- Seals the piston of a 12 mm air cylinder against up to 1.0 MPa, from either side in turn.
- Groove in the piston: floor 8 mm across, 2.0 mm wide, between lands 11.9 mm across. The seal is stretched over a land to get in.
- Bore: 12 mm, honed and hard anodised. The seal enters through a 30° taper that starts at 12.6 mm.
- Motion: 20 mm strokes at 50 to 500 mm/s, 4.8 million double strokes a year, greased once.
- Friction matters: at 0.1 MPa the air starts the piston with only 6.3 N, and a rod seal takes part of that.
- 5 to 50 °C, dry air without oil.
- 100,000 a year.

Low drag rules out a solid ring squeezed hard into the groove. This section has a wide foot, a waist only 0.7 mm thick and a roof-shaped head. The waist can give sideways, so the head follows the bore with a light load, estimated at 18 N and still to be tested.

Both sides are alike, so one seal holds pressure from either direction and cannot be fitted the wrong way round.

The crest is 12.3 mm across, 0.15 mm a side over the bore, and passes the 12.6 mm lead-in. Its running face is 0.4 mm wide. From there the roof falls to 11.6 mm, which leaves room for grease beside the crest.

Foot and head are 1.7 mm wide in the 2.0 mm groove, so air reaches the flank.

Nitrile stretches over the land and suits greased air service. The mould parts at one side of the head, so no flash lies on the crest.

CAD program (build123d, mm):

```python
"""Piston seal. Foot, thin waist and roof-shaped head, alike on both sides."""

from build123d import *

PISTON_GROOVE_D = 8
PISTON_SEAL_D, PISTON_SEAL_EAVES_D, PISTON_SEAL_WIDTH, PISTON_SEAL_CREST = 12.3, 11.6, 1.7, 0.4
WAIST_FOOT_D, WAIST_HEAD_D, WAIST_WIDTH, WAIST_FLANK = 8.8, 11.1, 0.7, 0.2


def half_section(*points):
    """The section of a round piece about Z, from (diameter, z) points."""
    with BuildSketch(Plane.XZ) as section:
        with BuildLine():
            Polyline(*[(d / 2, z) for d, z in points], close=True)
        make_face()
    return section.sketch


side, waist = PISTON_SEAL_WIDTH / 2, WAIST_WIDTH / 2
flank = [(PISTON_GROOVE_D, side), (WAIST_FOOT_D, side), (WAIST_FOOT_D + 2 * WAIST_FLANK, waist), (WAIST_HEAD_D - 2 * WAIST_FLANK, waist),
         (WAIST_HEAD_D, side), (PISTON_SEAL_EAVES_D, side), (PISTON_SEAL_D, PISTON_SEAL_CREST / 2)]
with BuildPart() as seal:
    revolve(half_section(*flank, *[(d, -z) for d, z in flank[::-1]]), Axis.Z)

result = seal.part
```
